Design the plate that joins one end of a static eliminator bar to its foot, so that the bar can be aimed 45° either way and clamped there. With the bar's crown as datum, its flat end has four M4 threads 17.5 and 39.5 mm below, 9 mm to either side of the middle, and an 8 mm air fitting 7.5 mm below; the flat foot lies on the plate's outer face, with a pivot hole 17.5 mm above the crown and an arc slot of 12 mm radius beyond it, both for M4 screws put in from outside. The machine frame's face is 45.5 mm above the crown, the depth is limited to 35 mm, and a 10 g shock in any direction puts 25 N on each end, acting at most 44 mm from the pivot, in air with ozone and alcohol wipes; 12,000 plates are needed a year.

A shock across the bar tries to turn it with at most 25 N x 44 mm = 1.1 N m. The clamp screw, with 2 kN and friction of 0.15, holds 300 N x 12 mm = 3.6 N m.

Plain 2 mm sheet holds fewer than three pitches of M4. Collars drawn to 3.6 mm hold five. They point toward the bar, above its crown, so the outer face stays flat for the foot.

At 12,000 a year the plate is stamped, from 304 stainless, which needs no paint against ozone or alcohol.

A 9.6 mm hole clears the fitting. In the 27.5 mm width, the upper screw holes leave 18.5 mm. If the foot hinges at the frame, a shock along the bar puts 25 N x 63 mm / 12.3 mm³ = 128 MPa there, under two thirds of yield.

The rounded upper corners swing at 20.7 mm from the pivot, 7 mm clear of the frame.

CAD program (CadQuery, mm):

```python
"""Bracket plate."""

import cadquery as cq

AIR_Y = 7.5
SHEET = 2
PLATE_W = 27.5
PLATE_R = 3
HEEL_R = 5
BOLTS = [(y, z) for y in (17.5, 39.5) for z in (-9, 9)]
M4, M4_CLEAR, COLLAR_H = 4, 4.5, 1.6  # sheet and collar hold five pitches, more than a nut
FITTING_CLEAR = 9.6
ARM_Y0, ARM_Y1, PIVOT_Y, CLAMP_R = -34.5, 44.5, -17.5, 12
TILT_BOLTS = [(PIVOT_Y, 0), (PIVOT_Y - CLAMP_R, 0)]
ROOT_R = 0.5

plate = (
    cq.Workplane("XY")
    .moveTo((ARM_Y0 + ARM_Y1) / 2, 0)
    .rect(ARM_Y1 - ARM_Y0, PLATE_W)
    .extrude(SHEET)
    .edges("|Z and <X")
    .fillet(PLATE_R)
    .edges("|Z and >X")
    .fillet(HEEL_R)
)

# drawn collars tapped M4
collars = cq.Workplane("XY").pushPoints(TILT_BOLTS).circle((M4 + SHEET) / 2).extrude(-COLLAR_H)
plate = plate.union(collars)
plate = plate.edges(
    cq.selectors.BoxSelector(
        (PIVOT_Y - CLAMP_R - 1, -1, -0.1),
        (PIVOT_Y + 1, 1, 0.1),
    )
).fillet(ROOT_R)

result = (
    plate.faces(">Z")
    .workplane(origin=(0, 0, 0))
    .pushPoints(TILT_BOLTS)
    .hole(M4)
    .pushPoints(BOLTS)
    .hole(M4_CLEAR)
    .pushPoints([(AIR_Y, 0)])
    .hole(FITTING_CLEAR)
)
```
